We need the support that ties a track roller's axle boss to the side beam of a small tracked vehicle. Two identical ones hold each boss, with their inner faces 19 mm apart.

Take the boss's axis as datum. The boss is 31.75 mm in diameter and 41 mm long. The beam's flat face is 48 mm from the axis; the beam is an S235 tube, 50.8 mm wide with a 3 mm wall and 5 mm corner radii. On the side away from the beam, the track's guide teeth pass 32 mm from the axis. The next station is 200 mm along the beam. The beam ends, under a welded cap, 56 mm beyond the first station's axis and 38 mm beyond the last one's.

The worst load on a pair is 1.5 kN toward the beam, 45 mm to one side of the pair's middle, with 1 kN sideways at the roller's tread, 60 mm beyond the axis. Both can tilt the pair the same way. Expect mud and stones. We use 4,000 a year.

Tilting governs. At the beam it comes to 1.5 kN × 45 mm + 1 kN × 108 mm = 176 N m. A single plate would have to bend; a pair takes it mostly as push and pull, about 6.9 kN each.

I cut the cheek from 6.35 mm S235 plate by laser and weld it to boss and beam. The foot is 130 mm long, which gives a long weld and spreads the load along the tube's wall. It overhangs the beam's end by 9 mm at the first station and by 27 mm at the last. The 103 mm left there is enough: 7.7 kN, 13.5 mm off its middle, puts 21 MPa at most in the plate. The tube's wall is weaker. It yields right through at 235 × 3² / 4 = 529 N mm per mm of length; with 11.2 mm from the cheek's middle to the tube's side and 12.7 mm to the tube's middle, it gives way at 529 × (2 / 11.2 + 1 / 12.7) = 136 N/mm. The 76 mm centred on the axis thus hold 10.3 kN, without help from the cap or the rest of the foot. From there the sides run tangent to a 27 mm radius round the boss. That leaves 5 mm to the passing guide teeth and 11 mm of plate round the opening. At the axis the moment is 128 N m, and the narrowest section across the opening, 27.4 × 6.35 mm and 10 mm beyond the axis, sees 33 MPa at most.

The opening is 32.05 mm, so the boss slips in with 0.3 mm to spare and the jig sets its line. The outline is symmetrical, so one piece fits either side of the boss.

CAD program (CadQuery, mm):

```python
"""Roller cheek."""

from math import acos, atan2, cos, hypot, sin
import cadquery as cq

PLATE_MID = 6.35
CHEEK_DROP = 48
CHEEK_L = 130
CHEEK_R = 27
BOSS_D = 31.75
SLIP = 0.3  # on the boss's diameter, in the laser-cut opening

reach = hypot(CHEEK_L / 2, CHEEK_DROP - PLATE_MID)
angle = atan2(CHEEK_DROP - PLATE_MID, CHEEK_L / 2) - acos(CHEEK_R / reach)
x, y = CHEEK_R * cos(angle), CHEEK_R * sin(angle)

cheek = (
    cq.Workplane("XY")
    .moveTo(x, y)
    .lineTo(CHEEK_L / 2, CHEEK_DROP - PLATE_MID)
    .lineTo(CHEEK_L / 2, CHEEK_DROP)
    .lineTo(-CHEEK_L / 2, CHEEK_DROP)
    .lineTo(-CHEEK_L / 2, CHEEK_DROP - PLATE_MID)
    .lineTo(-x, y)
    .threePointArc((0, -CHEEK_R), (x, y))
    .close()
    .extrude(PLATE_MID)
    .faces(">Z")
    .workplane(origin=(0, 0, 0))
    .hole(BOSS_D + SLIP)
)

result = cheek
```
